Each end of a 4.4 kg research car has two spring dampers that need an upper mounting. One shape serves both ends, 200 a year. Heights z are from the floor, y from the car's centre line.

- It fixes to two metal posts whose flat end faces lie in one plane, at y 9 to 15 on each side, free from z 42 to 61. Each has an M3 thread at y ±12, z 48.
- The dampers' upper eyes pivot at y ±28, z 69, on M3 screws. Their centres lie 11 mm out from the post faces.
- With the car set down on one wheel, a damper pushes with 73 N, on a line from y 46, z 15.
- At the rear, a turning drum reaches through the plane between the posts, up to y ±8.5 and z 46. Its 9 mm belt reaches z 51.
- A deck lies above, at z 79.

Two holes low and close together, two high and wide apart, all in one plane: a flat plate does it. I rout it from 3 mm phenolic laminate, with 3.4 mm holes for M3.

The drum decides the middle. The plate stands on two legs with a 17.6 mm gap that runs up to z 55, over the belt. That leaves 0.3 mm beside the drum, and the screw holes allow 0.2 mm of shift, so the plate is centred before tightening.

The damper's 69 N upward part acts 9.5 mm out from the plate's middle, which gives 0.66 N m of bending. The plate leans on the posts up to z 61, so about half of that is left at the top of a leg. The section there is 10 x 3 mm, or 15 mm³: about 22 MPa, well within the laminate's strength. The feet end at z 42, clear of the step below.

CAD program (build123d, mm):

```python
"""Damper tower, drawn lying flat: x runs across the car from its centre line, y is the height from the floor, z the thickness."""

from build123d import *

M3_CLEAR = 3.4
BULKHEAD_Y = 9
BULKHEAD_T = 6
BULKHEAD_SHOULDER = 42
BULKHEAD_MID = BULKHEAD_Y + BULKHEAD_T / 2
TOWER_T = 3
TOWER_SCREW_Z = 48
DAMPER_TOP = (28, 69)
SIDES = (1, -1)


def outline(points, mode=Mode.ADD):
    """A polygon in the open sketch; a third number rounds that corner."""
    flat = [p[:2] for p in points]
    if sum(a[0] * b[1] - a[1] * b[0] for a, b in zip(flat, flat[1:] + flat[:1])) < 0:
        flat.reverse()
    face = Face(Wire.make_polygon(flat))
    for x, y, *radius in points:
        if radius and radius[0]:
            face = face.fillet_2d(radius[0], [face.vertices().sort_by_distance((x, y, 0))[0]])
    add(face, mode=mode)


def circles(points, d, mode=Mode.SUBTRACT):
    with Locations(*points):
        Circle(d / 2, mode=mode)


y, z = DAMPER_TOP
half = [(8.8, 55, 2), (8.8, BULKHEAD_SHOULDER, 1), (16, BULKHEAD_SHOULDER, 1), (16, 53, 4), (y + 5, z - 4, 3), (y + 5, z + 5, 4), (y - 4, z + 5, 4), (14, 68, 6)]
with BuildPart() as tower:
    with BuildSketch():
        outline(half + [(-x, h, *r) for x, h, *r in reversed(half)])
        circles([(s * a, b) for s in SIDES for a, b in ((y, z), (BULKHEAD_MID, TOWER_SCREW_Z))], M3_CLEAR)
    extrude(amount=TOWER_T)

result = tower.part
```
